The sliding window of a freezer chamber is a sandwich: two equal panes with a 1 mm transparent heating film of 24 W between them. Your part is the pane. The view must stay clear with −40 °C below and a humid room above, and a UV-C lamp in the chamber must not reach the operator's eyes.

The window slides on a flat frame between two tracks, 411 mm apart. Taken from the front stop, the frame's opening runs from 10 to 214 mm, and a rear stop stands at 405 mm. Open, the window has to free at least 150 mm of the opening.

A foam wiper hangs across it from 211 to 221 mm. It is 11 mm high when free, with its lower edge 2.1 mm above the frame, and seals best when squeezed by about a quarter.

It is moved by hand many times a day and wiped with 70% ethanol. Two per machine, 400 a year.

Soda-lime glass suits all three demands: it stays clear under ethanol and wiping, resists scratches, and blocks UV-C. Each pane is cut from 2 mm sheet.

The wiper sets the thickness. Two panes and the film make 2 + 1 + 2 = 5 mm, which squeezes the foam by 5 − 2.1 = 2.9 mm, or 26%. Thin glass also lets the heat through. Even if all 24 W left by one face, 24 / 0.094 m² × 0.002 / 1 = 0.5 K would be lost across the pane.

The pane is 410 mm wide, so it has 0.5 mm of play at each track. It is 230 mm long. Shut, it covers the opening and passes 9 mm beyond the wiper. Open, it moves 405 − 230 = 175 mm and frees 165 mm of the opening.

The corners are rounded to 3 mm, because a sharp glass corner chips when the window is handled. Freshly cut square edges would slice fingers and start cracks, so all edges of both faces have a ground bevel of 0.3 mm at 45°. That leaves 2 − 2 × 0.3 = 1.4 mm of upright edge to meet the stops and tracks. One pane weighs 0.47 kg.

CAD program (OpenSCAD, mm):

```openscad
// One pane of the window. Its front edge, which meets the front stop, is at y = -46.

$fn = 96;

PANE_T = 2;
GLASS_HALF = 205;
GLASS_Y = [-46, 184];
BEVEL = 0.3;  // ground at 45 degrees along all edges of both faces

module block(xs, ys, zs, r = 0) {
    translate([0, 0, zs[0]])
        linear_extrude(height = zs[1] - zs[0])
            offset(r = r)
                translate([xs[0] + r, ys[0] + r])
                    square([xs[1] - xs[0] - 2 * r, ys[1] - ys[0] - 2 * r]);
}

hull() {  // two panes are laminated with the heating film between them
    block([-GLASS_HALF, GLASS_HALF], GLASS_Y, [BEVEL, PANE_T - BEVEL], 3);
    block([BEVEL - GLASS_HALF, GLASS_HALF - BEVEL], [GLASS_Y[0] + BEVEL, GLASS_Y[1] - BEVEL], [0, PANE_T], 3 - BEVEL);
}
```
